On top of a drone's hull, a camera can be plugged in to look upward. It rides on three rubber dampers, and this part holds their lower ends. Measure from the camera socket's axis, with y aft and z up from the four posts that the part is screwed to. The posts take M3 screws at (±38, -26) and (±14, 41); the hull's skin lies 1 mm below their tops in the middle and falls away outward. The dampers stand on z = 5 at (±56, -26) and (0, 62). Each has a 6 mm neck for 2 mm of material, and a head 8.4 mm across beneath, 3.8 mm high with its screw. A 0.63 kg camera presses with 18.5 N at 3 g. The part stays outside in rain and sun at -20 to 50 °C, and 4,000 are needed a year.

Three bars between the three dampers pass almost exactly over the four posts, so a plain triangle does the whole job. The load is light and the part sits high on the aircraft, so I mould it in PA6-GF30.

The bars are 4 mm wide and 4.5 mm deep, and stay 0.5 mm above the posts' level, so only the screw pads touch. A front damper takes about 6.5 N, 18 mm beyond its screw. That is 0.12 N m on 13 mm³, or 9 MPa.

At each post a 10 mm pad fills the full 5 mm height. Its screw head sinks into a well and bears on 2.5 mm of plastic, so nothing stands up under the moving camera. At the corners the eyes are only 2 mm thick and lie at the top of the part, which leaves room for the dampers' heads below, though only 0.2 mm over the hull at the rear one.

The mould parts at the flat top and the sides have draft from there, so two halves without slides make it.

The model, in CadQuery:

```python
"""Upper mount, in the aircraft's coordinates: the camera socket's axis stands at x = 0, y = -19, and the posts' tops lie at z = 297."""

import cadquery as cq

M3_CLEAR = 3.4


def both(*points):
    """The points and their mirror images across x = 0."""
    return [(s * p[0], *p[1:]) for p in points for s in (1, -1)]


def strip(a, b, width):
    """The outline of a straight bar from a to b."""
    side = cq.Vector(a[1] - b[1], b[0] - a[0]).normalized() * (width / 2)
    return [(p[0] + s * side.x, p[1] + s * side.y) for p, s in ((a, -1), (b, -1), (b, 1), (a, 1))]


MOUNT_SCREWS = both((38, -45), (14, 22))
UPPER_Y = -19
DAMPERS = [*both((56, -26)), (0, 62)]
DAMPER_H = 11.5
EYE_OD = 15
EYE_ID = 6
EYE_T = 2
UPPER_Z = 313.5
MOUNT_LOW = 297


def pegs(places, d, start, end, draft):
    """Round bosses or core pins, d across at their start, narrowing by the draft."""
    return (
        cq.Workplane("XY", origin=(0, 0, start))
        .pushPoints(places)
        .circle(d / 2)
        .extrude(end - start, taper=draft)
    )


eyes, face = [(x, UPPER_Y + y) for x, y in DAMPERS], UPPER_Z - DAMPER_H

mount = cq.Workplane("XY")
for a, b in zip(eyes, eyes[1:] + eyes[:1]):
    bar = (
        cq.Workplane("XY", origin=(0, 0, face))
        .polyline(strip(a, b, 4))
        .close()
        .extrude(MOUNT_LOW + 0.5 - face, taper=2)
    )
    mount = mount.union(bar)

mount = (
    mount.union(pegs(MOUNT_SCREWS, 10, face, MOUNT_LOW, 2))
    .cut(pegs(MOUNT_SCREWS, 6.6, face + 1, MOUNT_LOW + 2.5, 2))
    .cut(pegs(MOUNT_SCREWS, M3_CLEAR + 0.2, face, MOUNT_LOW - 1, 1))
)

# Eyes with a well for the damper's head on the underside
mount = (
    mount.union(pegs(eyes, EYE_OD, face, face - EYE_T, 3))
    .cut(pegs(eyes, 11, face - 8, face - EYE_T, 3))
    .cut(pegs(eyes, EYE_ID + 0.2, face + 0.5, face - EYE_T - 0.5, 2))
)

result = mount
```
